A 27 inch touch monitor of 6.6 kg leans back 32° on the front of a robot and is held from behind by this part, which spans the 250 mm between two upright steel cheeks. From the middle of the monitor's back, its own M4 threads lie on a 200 mm square and accept 6 mm of screw, monitors with the 100 mm VESA square must fit too, and a recess for downward-facing plugs, 240 mm wide, begins 114 mm below the middle. Visitors lean on the screen with 250 N, the robot should stay light, and 40 are made a year.

Both hole patterns and the gap between the cheeks lie in one plane, so a flat plate is enough. I laser-cut it from 3 mm mild steel, weld it between the cheeks and powder-coat it. An M4 × 8 screw then enters the monitor by 5 mm, 1 mm short of the threads' end.

The plate is 250 mm wide and 224 mm high. Its lower edge ends 112 mm below the middle, 2 mm short of the plug recess, and still leaves almost 10 mm of metal beyond the lower holes. The outer screws sit only 25 mm from the cheeks, so the load has a short way to go.

The material between the load paths can go: one window of 72 × 170 mm and two of 44 × 150 mm take out 45 per cent of the area, or 0.6 kg. The strips left between them are 30 mm wide and carry the 100 mm pattern.

The part in build123d (millimetres):

```python
"""Screen plate. With the monitor's own pattern, four M4 on a 200 square, and the VESA 100 holes."""

from build123d import *

TUBE = 30
FRAME_X = 110
FRAME_SIDE = FRAME_X + TUBE / 2
VESA = (200, 100)
SCREEN_BRACKET_T = 3
METRIC = {3: (0.5, 2.5, 3.4), 4: (0.7, 3.3, 4.5), 5: (0.8, 4.2, 5.5), 6: (1, 5, 6.6), 8: (1.25, 6.8, 9), 10: (1.5, 8.5, 11)}


def both(points):
    """Points and their mirror images across x = 0."""
    return [(s * p[0], *p[1:]) for s in (1, -1) for p in points]


def square(side, x=0):
    return [(x + u * side / 2, v * side / 2) for u in (-1, 1) for v in (-1, 1)]


def disc(points, d, mode=Mode.SUBTRACT):
    """Circles in a sketch."""
    with Locations(*points):
        Circle(d / 2, mode=mode)


SCREEN_PLATE_H = VESA[0] + 24

with BuildPart() as part:
    with BuildSketch():
        Rectangle(2 * FRAME_SIDE, SCREEN_PLATE_H)
        disc(square(VESA[0]) + square(VESA[1]), METRIC[4][2])
        RectangleRounded(72, 170, 12, mode=Mode.SUBTRACT)
        with Locations(*both([(88, 0)])):
            RectangleRounded(44, 150, 12, mode=Mode.SUBTRACT)
    extrude(amount=-SCREEN_BRACKET_T)

result = part.part
```
